A spraying drone carries its petrol in a tank above the engine bay, under a sloping cover. The datum is the centre of the tank's base, with x toward the cover's low end.

- Hold at least 2.8 litres.
- Stay within x -65 to +66 and y ±126. The cover's inner face is at about x = +70 at a height of 121 and x = +57 at 132.
- Rest on a flat cushioned tray, held down by two 20 mm straps over the top at y = ±42.
- Carry a separate filler ring, 52 mm across, on a level seat 145 mm up at x = -20, with a 38 mm opening.
- Take a weld-on cock with an 18 mm flange and an 8 mm spigot in the base at x = 0, y = -90. Its level probe stands 110 mm tall inside.
- Bear petrol, vibration and 3.1 g upward, which the rotors reach at full thrust with the spray tank empty.
- 200 a year.

The ring and cock are welded on, so the tank must be a weldable plastic that bears petrol: HDPE. For 200 hollow bodies a year I rotomould it, since a blow mould would cost far more. The body is 126 x 236 x 128 mm with a 3 mm wall, which gives about 3.3 litres.

Powder flows poorly into sharp corners, so the main edges have a 14 mm radius. The top edge toward the cover's low end is cut back 18 mm over a height of 40, to follow the slope. A 52 mm stub rises to 145 mm and ends flat, with the 38 mm opening cut in it, so the ring has a level face to weld to. The cock's 8 mm hole lies far enough from the edge radius for its flange to sit on flat wall. Inside, 122 mm of height clears the probe.

The model, in build123d:

```python
"""Fuel tank."""

from build123d import *

NECK_RING_L = 22
FUEL_SIZE = (126, 236, 128)
FUEL_WALL = 3
FUEL_NECK_X = -20
FUEL_NECK_D = 52
FUEL_NECK_L = 39
FUEL_OUTLET = (0, -90)
FUEL_OUTLET_HOLE = 8


def along(at, way):
    """A place whose z points the given way."""
    return Plane(at, z_dir=way).location


def bore(at, way, d, depth, mode=Mode.SUBTRACT):
    """A round hole (or, added, a round boss) in the part being built, from a point the given way."""
    add(along(at, way) * Solid.make_cylinder(d / 2, depth), mode=mode)


def rod(at, way, d, length):
    bore(at, way, d, length, Mode.ADD)


FUEL_MOUTH = FUEL_SIZE[2] + FUEL_NECK_L - NECK_RING_L
FUEL_OPENING = FUEL_NECK_D - 14
FUEL_SIDE = [(-FUEL_SIZE[0] / 2, 0), (FUEL_SIZE[0] / 2, 0), (FUEL_SIZE[0] / 2, FUEL_SIZE[2] - 40), (FUEL_SIZE[0] / 2 - 18, FUEL_SIZE[2]), (-FUEL_SIZE[0] / 2, FUEL_SIZE[2])]


def fuel_body(wall=0.0):
    with BuildPart() as body:
        with BuildSketch(Plane.XZ):
            Polygon(*FUEL_SIDE, align=None)
            if wall:
                offset(amount=-wall, kind=Kind.INTERSECTION)
        extrude(amount=FUEL_SIZE[1] / 2 - wall, both=True)
        fillet(body.edges(), 14 - wall)
        rod((FUEL_NECK_X, 0, FUEL_SIZE[2] - 10), (0, 0, 1), FUEL_NECK_D - 2 * wall, FUEL_MOUTH - FUEL_SIZE[2] + 10 - wall)
        fillet([e for e in body.edges().filter_by(GeomType.CIRCLE) if abs(e.center().Z - FUEL_SIZE[2] + wall) < 0.01 and abs(e.radius - FUEL_NECK_D / 2 + wall) < 0.01], 1 + wall)
    return body.part


with BuildPart() as tank:
    add(fuel_body())
    add(fuel_body(FUEL_WALL), mode=Mode.SUBTRACT)
    bore((FUEL_NECK_X, 0, FUEL_MOUTH), (0, 0, -1), FUEL_OPENING, 5)
    bore((*FUEL_OUTLET, 0), (0, 0, 1), FUEL_OUTLET_HOLE, 5)

result = tank.part
```
